Needed: the part that holds a ball screw's bearings in their block and keeps the grease on its own side. 600 a year. Datum: the block's front face; plus is forward.

- Bearings: 32 mm outside diameter, front face at -10 mm. Their outer rings must be clamped.
- Block: M36x1 thread usable from +1 to +8 mm, with a floor at -1 mm.
- Screw: 16 mm, turning at 3,000 rpm. A 16 mm collar from -10 to -3 mm is the running face for a 16 x 24 x 3 mm lip seal.
- A stop ring, 26 mm outside, 21 inside, 4 thick, must present its face at +10 mm. Nothing else may pass +8 mm.
- Forward thrust up to 3,600 N.
- Tightened from the front, by hand tool.

Everything here is round and on one axis, so it is turned from 6061 bar.

A 31.8 mm nose reaches back to the outer ring. The thread starts at +1.5 mm, 2.5 mm short of the block's floor, so tightening always lands on the bearing and never on the block. Between its chamfers the thread has 5.1 mm of full length. It would shear at 34.9 mm, where metal fills three quarters of that length: 3,600 / (π x 34.9 x 0.75 x 5.1) = 8.6 MPa. Clamping the rings against that thrust can add as much again, 17 MPa in all, so aluminium is enough.

The seal sits in a 24 mm seat, 3.5 mm deep, at the rear end, where its lip meets the collar. The 17 mm bore clears the screw by 0.5 mm all round. In front, a 2 mm recess holds half the stop ring. A slot 3 mm wide and 1.5 mm deep across the front rim takes a peg spanner.

CAD program (FreeCAD, mm):

```python
"""Folded gland. Clamps the outer rings, and carries the lip seal and the rear bumper."""

import FreeCAD as App
import Part
from FreeCAD import Vector

MIDDLE_BUMPER = (26, 21)  # seat and bore
bore = 40
screw = 16
bearing = (12, 32, 10)
bearing_front = -10
gland_thread = 36
seal = 24
rear_bumper = MIDDLE_BUMPER
EDGE = 0.3
RUN_PLAY = 0.2
THREAD_UNDER = 1.4
SPIGOT = 8
SEAL_SEAT = 3.5
BUMPER_SUNK = 2
GLAND_THREAD_FROM = 1.5
GLAND_SLOT = (3, 1.5)


def boss(d, z0, z1):
    """A round step from z0 to z1."""
    return Part.makeCylinder(d / 2, z1 - z0, Vector(0, 0, z0))


def rims(piece, *spots):
    """The round edges with these (diameter, z)."""
    circles = [e for e in piece.Edges if isinstance(e.Curve, Part.Circle)]
    return [e for e in circles if any(abs(2 * e.Curve.Radius - d) < 1e-3 and abs(e.Curve.Center.z - z) < 1e-3 for d, z in spots)]


nose = bearing[1] - RUN_PLAY
gland = boss(nose, bearing_front, GLAND_THREAD_FROM)
gland = gland.fuse(boss(gland_thread, GLAND_THREAD_FROM, SPIGOT)).removeSplitter()
gland = gland.cut(boss(screw + 1, bearing_front, SPIGOT))
gland = gland.cut(boss(seal, bearing_front, bearing_front + SEAL_SEAT))
gland = gland.cut(boss(rear_bumper[0], SPIGOT - BUMPER_SUNK, SPIGOT))
gland = gland.makeChamfer(THREAD_UNDER / 2, rims(gland, (gland_thread, GLAND_THREAD_FROM), (gland_thread, SPIGOT)))
gland = gland.makeChamfer(EDGE, rims(gland, (nose, bearing_front), (seal, bearing_front)))
slot = Part.makeBox(bore, GLAND_SLOT[0], GLAND_SLOT[1], Vector(-bore / 2, -GLAND_SLOT[0] / 2, SPIGOT - GLAND_SLOT[1]))
gland = gland.cut(slot)  # for a peg spanner

result = gland
Part.show(result)
```
